Thin aluminium tubes cover a lifting column and draw each other out as it rises. One of them needs a ring round its upper end that keeps it centred in the next larger tube and serves as the catch by which it is lifted. 100 rings a year.

- Own tube: 128 mm outside, painted, 2 mm wall.
- Larger tube: 144 mm bore; it slides along the ring at 20 mm/s.
- Catch: a shoulder with a 129.2 mm bore and 0.5 mm chamfers, fixed in the larger tube, comes up from below. Its top face starts 200 mm below the upper end of the ring's tube and must travel at least 180 mm.
- Load: the hanging tubes weigh 11 N. Side loads go into the column.
- Air from -10 to 40 °C, hotter in the sun, with damp and dust and no regular greasing.

Only 20 mm of height is free: 200 mm less the 180 mm of travel. I make the ring 18 mm high, which leaves 182 mm.

It has to slide dry on aluminium and stay fixed to a thin tube through summer and winter. Phenolic laminate does both. It doesn't gall, and it grows with heat much as aluminium does, so an adhesive joint isn't sheared loose. Many plain plastics grow several times as much.

The bore is 128.3 mm, which leaves 0.15 mm a side for epoxy. Over the 17 mm between the bore's chamfers that is about 6,800 mm² of joint for 11 N, so no screws have to pierce the tube. The outside is 142.8 mm, with 1.2 mm of play in the larger tube. That is generous, but the column does the guiding and dust must not jam it.

The catch bears on a face nearly 6 mm wide. The ring is turned, with 0.5 mm chamfers that lead it into the tube.

CAD program (OpenSCAD, mm):

```openscad
// Second guide ring. Its top is flush with the upper end of its tube, at z = 824; z counts up from the floor under the machine.

$fn = 240;

SLEEVE_D = [148, 128, 113, 98];
SLEEVE_WALL = 2;
SLEEVE_TOP = 824;
GUIDE_H = 18;
SLIDE_PLAY = 1.2;
BOND = 0.3;

// A ring standing on z, with its four edges chamfered by lead.
module ring(bore, outside, height, z = 0, lead = 0) {
    r1 = bore / 2;
    r2 = outside / 2;
    translate([0, 0, z])
        rotate_extrude()
            polygon([
                [r1 + lead, 0], [r2 - lead, 0],
                [r2, lead], [r2, height - lead],
                [r2 - lead, height], [r1 + lead, height],
                [r1, height - lead], [r1, lead]
            ]);
}

k = 1;

ring(SLEEVE_D[k] + BOND, SLEEVE_D[k - 1] - 2 * SLEEVE_WALL - SLIDE_PLAY, GUIDE_H, SLEEVE_TOP - GUIDE_H, 0.5);
```
